This part carries everything in a 3 kg sumo robot (300 a year, used indoors); x runs back from the blade's edge, y from the middle, z up from the ring. A blade 1.5 thick and 21.5 mm deep lies on it at 21°, with places for M2.5 screws 16.5 mm up the slope at y 0, ±50, ±95, with edge sensors under the slope on M2 screws 25 mm up at y ±95.7, their wires rising behind; a sheet floor covers it at z 10.5, M3 screws pass at (45, ±35/±90), (83.5/122, ±78), (131/173.4, ±68) and (174, 0), others end in it at (71, ±45) and (38, ±80.5), and it locates skid keys 10 x 10 at (48, ±80.5) and bracket tabs 26.5 x 6 at (154.3, ±68). It clears 37 mm gearmotors (x 160, z 26.6, y 6–65) and 41 mm wheels (x 156.5, z 20.5, y 75–96), slides over the ring's rim, takes 720 N from one wheel pair and passes a 200 mm gauge.

One plate with one bend gives both the floor and the blade's seat, so the blade's angle depends on a single fold. I use 2.5 mm S235, laser-cut, bent by 21° and powder-coated. At 199.5 mm wide it still passes the gauge with its coat.

The nose starts 13 mm up the slope and backs the last 8.5 mm of the blade. A notch at each front corner lets the sensor wires up.

The underside must slide over the rim, so the through screws sit in 90° countersinks from below. The skid and tray screws end in threads, five turns in 2.5 mm.

At the plate's top face the gearbox is 18.4 mm wide, so the windows are 20 mm. The tab slots have 0.25 mm of play a side, part of which the coat takes up. The wheel notches reach in to y ±73 and have 4 mm corner radii. Fourteen spare 2.5 mm holes lie in two rows in the nose.

The part in FreeCAD (millimetres):

```python
"""Base plate. Built at its height over the ring, which is z = 0."""

import FreeCAD as App
import Part
from FreeCAD import Vector
from math import cos, radians, sin, tan

SIDES = (-1, 1)  # left, right
WIDTH = 199.5  # with its powder coat it passes the class's 200 mm gauge
PLATE = 2.5
SHEET = 1.5
BRACKET_T = 6
INSIDE_R = {PLATE: PLATE, SHEET: 1.5 * SHEET}  # of bends, by thickness; this plate is S235, the 1.5 mm sheet over it S355
OUTSIDE_R = {t: r + t for t, r in INSIDE_R.items()}
M3 = 3
M3_CLEAR = 3.4
M3_SINK = 6.7
WEDGE = 21
BLADE_T = 1.5
BLADE_HOLE_UP = 16.5
BLADE_HOLES_Y = (-95, -50, 0, 50, 95)
BLADE_THREAD = 2.5
NOSE_UP, EAR_UP = 13, 32
SPARE_HOLE, SPARE_ROWS_UP, SPARE_PITCH, SPARE_COUNT = 2.5, (23.7, 31.2), 30, 7
EDGE_SCREW_UP, EDGE_SCREW_Y, EDGE_HOLE = 25, 95.7, 2.2
SKID_Y = 80.5
SKID_W = 10
SKID_KEY_X = (43, 53)
SKID_PLAY = 0.25
SKID_SCREW_X = 38
BASE_Z, BASE_REAR = 8, 180.5
BASE_TOP = BASE_Z + PLATE
WIRE_NOTCH_X, WIRE_NOTCH_Y = 35, 91.8
WHEEL_NOTCH_X = (134, 176)
WHEEL_NOTCH_Y, WHEEL_NOTCH_R = 73, 4
MOTOR_WINDOW_Y = (4.5, 65.3)
BASE_WINDOW = 20
REAR_SCREW = (174, 0)
FOOT_SCREWS = [(45, y) for y in (-90, -35, 35, 90)]  # they end in the front armour's foot, over the sheet floor; its three threads outlast the screw
WHEEL_D = 41
AXLE_X, AXLE_Z = 156.5, WHEEL_D / 2
MOTOR_Y, MOTOR_OFFSET, MOTOR_CLOCK = 65, 7, 30
MOTOR_PCD = 31
MOTOR_X = AXLE_X + MOTOR_OFFSET * sin(radians(MOTOR_CLOCK))
MOTOR_Z = AXLE_Z + MOTOR_OFFSET * cos(radians(MOTOR_CLOCK))
MOTOR_SCREWS = [(MOTOR_X + MOTOR_PCD / 2 * cos(radians(a)), MOTOR_Z + MOTOR_PCD / 2 * sin(radians(a))) for a in (30, 150, 210, 330)]
BRACKET_Y = MOTOR_Y + BRACKET_T / 2
BRACKET_TAB_X = (141, 167.5)
BRACKET_PLAY = 0.25
BRACKET_FRONT_SCREW, BRACKET_REAR_SCREW = 131, MOTOR_SCREWS[-1][0]  # in the bracket above this plate, the rear screw's thread opens into a motor screw's hole
POSTS = [(x, s * 78) for s in SIDES for x in (83.5, 122)]
BATTERY_X = 97
TRAY_SCREWS = [(BATTERY_X - 26, s * 45) for s in SIDES]


def row(count, pitch):
    """Evenly spaced places about 0."""
    return [(i - (count - 1) / 2) * pitch for i in range(count)]


def upright_edges(plate, points):
    """The plate's vertical edges at these corners."""
    centres = [Vector(x, y, BASE_Z + PLATE / 2) for x, y in points]
    return [e for e in plate.Edges if any(e.CenterOfMass.distanceToPoint(c) < 0.01 for c in centres)]


def through_hole(x, y, d):
    return Part.makeCylinder(d / 2, PLATE + 2, Vector(x, y, BASE_Z - 1))


def through_slot(x, y, length, width):
    """A rectangular opening, centred on x, y."""
    return Part.makeBox(length, width, PLATE + 2, Vector(x - length / 2, y - width / 2, BASE_Z - 1))


def setback(angle, radius):
    return radius * tan(radians(abs(angle)) / 2)


BLADE_PLANE = App.Placement(Vector(0, 0, 0), App.Rotation(Vector(0, 1, 0), -WEDGE))
NOSE_PLANE = BLADE_PLANE * App.Placement(Vector(0, 0, -BLADE_T), App.Rotation())
NOSE_CORNER_UP = (BASE_TOP - NOSE_PLANE.Base.z) / sin(radians(WEDGE))
NOSE_CORNER_X = NOSE_PLANE.multVec(Vector(NOSE_CORNER_UP, 0, 0)).x
NOSE_HOLES = [
    ([(BLADE_HOLE_UP, y) for y in BLADE_HOLES_Y], BLADE_THREAD),
    ([(up, y) for up in SPARE_ROWS_UP for y in row(SPARE_COUNT, SPARE_PITCH)], SPARE_HOLE),
    ([(EDGE_SCREW_UP, s * EDGE_SCREW_Y) for s in SIDES], EDGE_HOLE),
]
BRACKET_HOLES = [(x, s * BRACKET_Y) for s in SIDES for x in (BRACKET_FRONT_SCREW, BRACKET_REAR_SCREW)]
FLOOR_SCREWS = [*POSTS, *BRACKET_HOLES, REAR_SCREW]
SKID_SCREWS = [(SKID_SCREW_X, s * SKID_Y) for s in SIDES]
BASE_SUNK_HOLES, BASE_TAPPED_HOLES = FOOT_SCREWS + FLOOR_SCREWS, SKID_SCREWS + TRAY_SCREWS


def cut_floor_openings(plate, window):
    """What base and shell floor share: screw holes, the motors' windows and the brackets' slots"""
    openings = [through_hole(x, y, M3_CLEAR) for x, y in BASE_SUNK_HOLES]
    for s in SIDES:
        openings.append(through_slot(MOTOR_X, s * sum(MOTOR_WINDOW_Y) / 2, window, MOTOR_WINDOW_Y[1] - MOTOR_WINDOW_Y[0]))
        openings.append(through_slot(sum(BRACKET_TAB_X) / 2, s * BRACKET_Y,
                                     BRACKET_TAB_X[1] - BRACKET_TAB_X[0] + 2 * BRACKET_PLAY, BRACKET_T + 2 * BRACKET_PLAY))
    return plate.cut(openings)


def base_floor():
    """The level part, behind the wire notches."""
    half, (notch0, notch1) = WIDTH / 2, WHEEL_NOTCH_X
    floor = Part.makeBox(BASE_REAR - WIRE_NOTCH_X, WIDTH, PLATE, Vector(WIRE_NOTCH_X, -half, BASE_Z))
    floor = floor.cut([through_slot((notch0 + notch1) / 2, s * half, notch1 - notch0, 2 * (half - WHEEL_NOTCH_Y)) for s in SIDES])
    floor = floor.makeFillet(1.5, upright_edges(floor, [(BASE_REAR, s * half) for s in SIDES]))
    floor = floor.makeFillet(WHEEL_NOTCH_R, upright_edges(floor, [(x, s * WHEEL_NOTCH_Y) for s in SIDES for x in WHEEL_NOTCH_X]))
    floor = cut_floor_openings(floor, BASE_WINDOW)
    return floor.cut([through_slot(sum(SKID_KEY_X) / 2, s * SKID_Y,
                                   SKID_KEY_X[1] - SKID_KEY_X[0] + 2 * SKID_PLAY, SKID_W + 2 * SKID_PLAY) for s in SIDES])


def base_bend():
    """The bend between the wire notches, with the short flats that join it to nose and floor."""
    y = -WIRE_NOTCH_Y
    back = setback(WEDGE, OUTSIDE_R[PLATE])
    bend_x, bend_up = NOSE_CORNER_X + back, NOSE_CORNER_UP - back

    def on_nose(up, z):
        return NOSE_PLANE.multVec(Vector(up, y, z))

    def mid_bend(radius):
        a = radians(WEDGE / 2)
        return Vector(bend_x - radius * sin(a), y, BASE_TOP - OUTSIDE_R[PLATE] + radius * cos(a))

    top_front, top_nose = on_nose(EAR_UP, 0), on_nose(bend_up, 0)
    top_floor, top_rear = Vector(bend_x, y, BASE_TOP), Vector(WIRE_NOTCH_X, y, BASE_TOP)
    low_front, low_nose = on_nose(EAR_UP, -PLATE), on_nose(bend_up, -PLATE)
    low_floor, low_rear = Vector(bend_x, y, BASE_Z), Vector(WIRE_NOTCH_X, y, BASE_Z)
    profile = Part.Wire([
        Part.LineSegment(top_front, top_nose).toShape(),
        Part.Arc(top_nose, mid_bend(OUTSIDE_R[PLATE]), top_floor).toShape(),
        Part.LineSegment(top_floor, top_rear).toShape(),
        Part.LineSegment(top_rear, low_rear).toShape(),
        Part.LineSegment(low_rear, low_floor).toShape(),
        Part.Arc(low_floor, mid_bend(INSIDE_R[PLATE]), low_nose).toShape(),
        Part.LineSegment(low_nose, low_front).toShape(),
        Part.LineSegment(low_front, top_front).toShape(),
    ])
    return Part.Face(profile).extrude(Vector(0, 2 * WIRE_NOTCH_Y, 0))


nose = Part.makeBox(EAR_UP - NOSE_UP, WIDTH, PLATE, Vector(NOSE_UP, -WIDTH / 2, -PLATE)).transformed(NOSE_PLANE.toMatrix())
base = base_floor().fuse([base_bend(), nose]).removeSplitter()

holes = []
for places, d in NOSE_HOLES:
    for up, y in places:
        hole = Part.makeCylinder(d / 2, 2 * PLATE, Vector(up, y, -1.5 * PLATE))
        holes.append(hole.transformed(NOSE_PLANE.toMatrix()))
for x, y in BASE_SUNK_HOLES:
    holes.append(Part.makeCone(M3_SINK / 2, 0, M3_SINK / 2, Vector(x, y, BASE_Z)))  # 90 degree countersink, from below
for x, y in BASE_TAPPED_HOLES:
    holes.append(through_hole(x, y, M3))
base = base.cut(holes)

result = base
Part.show(result)
```
